This is the outer skin of a dry lithium-ion cell; it keeps moisture out and comes with a 0.04 mm fusible PP lining bonded inside. Measured from the left end of its long edge opposite the tabs, it holds an electrode stack 44.5 x 57 mm and 4.1 mm high, centred at x 93, y 31.5. Two tabs leave at x 81.5 and 104.5 in sealing collars 12 mm wide and 0.28 mm thick, from y 71 to 79; behind them lie taped welds 10.2 mm wide, from y 63 to 71, reaching 0.36 mm below the sealing plane. The user opens it, adds 5 g of electrolyte, collects the first charge's gas away from the stack and cuts that part off, sealing with 5 mm bars. Plates press the body with 160 N. It must pass a 5 mm slot and fit a tray space of 145 x 90 mm; 20,000 are needed a year.

Moisture must stay out, which plastic film alone does not ensure, so the skin is soft aluminium foil, 8021-O, with a nylon face, 0.073 mm together. It is blanked from coil, cold drawn and folded, so only three edges need seals. The draw decides the foil: held at the rim, the film must stretch by about 13% across the main cup, and half-hard 1050 breaks at a few per cent. Annealed 8021, backed by the nylon, which spreads the stretch, is the usual foil for drawn pouches, and the coil is ordered with it.

The main cup is 47 x 61 mm inside the lining at its foot and 4.1 mm deep. Its 5° walls and 3 mm corners ease the draw. The back stays flat for the plate, except where it gives way over the welds and collars. With the lining, the overall thickness is 4.73 mm, inside the slot.

A second cup, 19 x 43.5 x 2.4 mm, collects gas to the left. The 7.8 mm of flat film between the cups takes the user's 5 mm bar. Another 36 mm of flat film beyond the gas cup leaves length for opening and resealing. The outline is 129 x 78 mm.

The model, in build123d:

```python
"""Pouch."""

from collections import namedtuple
from math import radians, sin, tan
from build123d import *

BODY_X, BODY_Y = 93, 31.5  # middle of the main cup and of the stack
TAB_T = 0.1
TAB_PITCH = 23
COLLAR_W, COLLAR_FREE = 12, 1
COLLAR_L, COLLAR_T = 8, 0.28  # two films of 11 x 0.1 on the tab, which the hot bars thin and spread
WING = 10  # angle at which a collar thins out to each side
Electrode = namedtuple("Electrode", "count width length foil coat ear_x")
OVERHANG = 1  # of anode over cathode all round, and of separator over anode at its open ends
CATHODE = Electrode(10, 42, 53, 0.012, 0.07, -TAB_PITCH / 2)
ANODE = Electrode(CATHODE.count + 1, CATHODE.width + 2 * OVERHANG, CATHODE.length + 2 * OVERHANG, 0.008, 0.09, TAB_PITCH / 2)
POLES = (CATHODE, ANODE)
SEPARATOR_W, SEPARATOR_T = ANODE.length + 2 * OVERHANG, 0.015
WRAP = 0.04
TAPE_T = 0.05
PITCH = sum(kind.foil + 2 * kind.coat + SEPARATOR_T for kind in POLES)
WELD_T = TAB_T + max(kind.count * kind.foil for kind in POLES)
STACK_H = CATHODE.count * PITCH + ANODE.foil + 2 * (ANODE.coat + SEPARATOR_T + WRAP)
POUCH_W, POUCH_L = 129, 78
FILL_SEAL = 5  # temporary: the user cuts it off to fill the cell
TOP_SEAL, SIDE_SEAL = 5, 9
FILM, LINING = 0.113, 0.04  # the whole laminate, with soft 8021-O foil for the draw, and its PP ply
SQUEEZE = 0.01  # of each lining under the hot bars, over the collars too
GAP, RAMP = 0.1, 20  # the unsealed films lie loosely together, a passage for electrolyte and gas
FOOT_R = 0.8
Cup = namedtuple("Cup", "x y width length depth draft corner_r edge_r")  # inside, at the foot
MAIN_CUP = Cup(BODY_X, BODY_Y, 47, 61, STACK_H + 2 * TAPE_T, 5, 3, 1)
GAS_CUP = Cup(51, 29, 19, 43.5, 2.4, 30, 2.2, 0.6)
BULGE = (COLLAR_T - TAB_T) / 2 + WELD_T + TAPE_T  # the limp back gives way to each taped weld
SEAL_Z = FILM + BULGE
FRONT_Z = SEAL_Z + GAP / 2
STACK_END = BODY_Y + SEPARATOR_W / 2
COLLAR_Y = POUCH_L + COLLAR_FREE - COLLAR_L


def with_cups(base, skin):
    """Both cups on the flat top of base, at a depth of skin into the laminate from its inside."""
    with BuildPart() as form:
        add(base)
        for cup in (MAIN_CUP, GAS_CUP):
            grow = skin * tan(radians(45 - cup.draft / 2))
            with BuildSketch(Plane.XY.offset(FRONT_Z + skin)), Locations((cup.x, cup.y)):
                RectangleRounded(cup.width + 2 * grow, cup.length + 2 * grow, cup.corner_r + grow)
            extrude(amount=cup.depth, taper=cup.draft)
            fillet(form.edges(Select.LAST).group_by(Axis.Z)[-1], cup.edge_r + skin)
        flange = next(face for face in form.faces() if face.inner_wires())
        fillet(flange.inner_wires().edges(), FOOT_R - skin)
    return form.part


def collar_form(skin):
    """A collar's outside, grown by skin: flat on top, thinning to nothing at its wings."""
    with BuildPart() as form:
        with BuildSketch(Plane.XZ), Locations((0, -(COLLAR_T + skin) / 2)):
            Trapezoid(COLLAR_W + 2 * skin / sin(radians(WING)), COLLAR_T + skin, WING, rotation=180)
        extrude(amount=-COLLAR_L)
    return form.part


def envelope(skin):
    """The shut pouch as a solid: its room for skin 0, its outside for skin FILM."""
    grow, run = skin / sin(radians(RAMP)), BULGE / tan(radians(RAMP))
    head, sealed = POUCH_L - TOP_SEAL, max(skin - SQUEEZE, 0)
    relief = collar_form(sealed)
    with BuildPart() as body:
        # Unsealed front and back, which close in toward the seals
        with BuildSketch(Plane.XY.offset(SEAL_Z)), Locations((FILL_SEAL - grow, -1)):
            Rectangle(POUCH_W - FILL_SEAL - SIDE_SEAL + 2 * grow, head + grow + 1, align=Align.MIN)
        extrude(amount=GAP / 2 + skin, taper=90 - RAMP, both=True)
        # The back over each weld and collar
        with BuildSketch(Plane.XY.offset(SEAL_Z)), Locations([(BODY_X + kind.ear_x, (STACK_END + head) / 2) for kind in POLES]):
            Rectangle(COLLAR_W + 2 * (run + grow), head - STACK_END + 2 * grow)
        extrude(amount=-BULGE - skin, taper=90 - RAMP)
        with Locations([(BODY_X + kind.ear_x, COLLAR_Y, SEAL_Z) for kind in POLES]):
            add(relief)
        # Seals
        if sealed:
            with Locations((POUCH_W / 2, POUCH_L / 2, SEAL_Z)):
                Box(POUCH_W, POUCH_L, 2 * sealed)
        # Fold, and the trimmed top edge
        with BuildSketch(Plane.YZ):
            with Locations(((head + FILM - skin) / 2, SEAL_Z)):
                SlotOverall(head - FILM + skin, GAP + 2 * skin)
            with Locations((POUCH_L, SEAL_Z)):
                Rectangle(POUCH_L / 2, STACK_H, align=(Align.MAX, Align.CENTER))
        extrude(amount=POUCH_W, mode=Mode.INTERSECT)
    return with_cups(body.part, skin)


inner = LINING
outer = FILM

outside, inside = envelope(outer), envelope(inner)
with BuildPart() as ply:
    add(outside)
    add(inside, mode=Mode.SUBTRACT)

result = ply.part
```
